A folding bellows keeps dust off a machine guide. Its cloth leg slides along a flat steel cover and must not wander sideways off it. Design the stop that runs along the cover.

With u measured from the rail's centre toward the table and z from the floor: the cover's top is at z = 575, 1.5 mm thick and flat out to u = 220, where it bends down. It is 5,300 mm long. The leg's outer face is at u = 209 and its lower edge at z = 576. The leg needs a little side play. A gantry's sheet edge crosses everything here at z = 590 and must not touch.

Only the cloth's light side push acts on the part, but hot spatter lands on it. There are six covers in a machine, so 180 stops a year.

Spatter rules out plastic, and the side push is small, so a thin steel strip on edge is enough: S235 flat bar, 12 x 3 mm, sawn to the cover's 5,300 mm and stitch-welded to it. Stitches put less heat into 1.5 mm sheet than a full seam.

Its inner face is at u = 212, which leaves the cloth 3 mm of play. The outer face at 215 still has about 5 mm of flat sheet beside it for the weld.

Height is squeezed from both sides. The bar's top is at z = 587, so it overlaps the hanging leg by 11 mm and stays 3 mm under the passing sheet. That gap depends on a straight cover, so it is checked along the run once the rail is level.

The part in FreeCAD (millimetres):

```python
"""Cover kerb."""

import FreeCAD as App
import Part
from FreeCAD import Vector


SECTION = 2120
FOOT_PITCH = SECTION / 2
COVER_L = 5 * FOOT_PITCH
INNER_Z = (145, 575)
KERB_U = (212, 215)
KERB_H = 12


def row(pitch, count, centre=0):
    return [centre + pitch * (k - (count - 1) / 2) for k in range(count)]


def block(x, y, z):
    """A box between three pairs of limits."""
    return Part.makeBox(x[1] - x[0], y[1] - y[0], z[1] - z[0], Vector(x[0], y[0], z[0]))


kerb = block(KERB_U, row(COVER_L, 2), (INNER_Z[1], INNER_Z[1] + KERB_H))

result = kerb
Part.show(result)
```
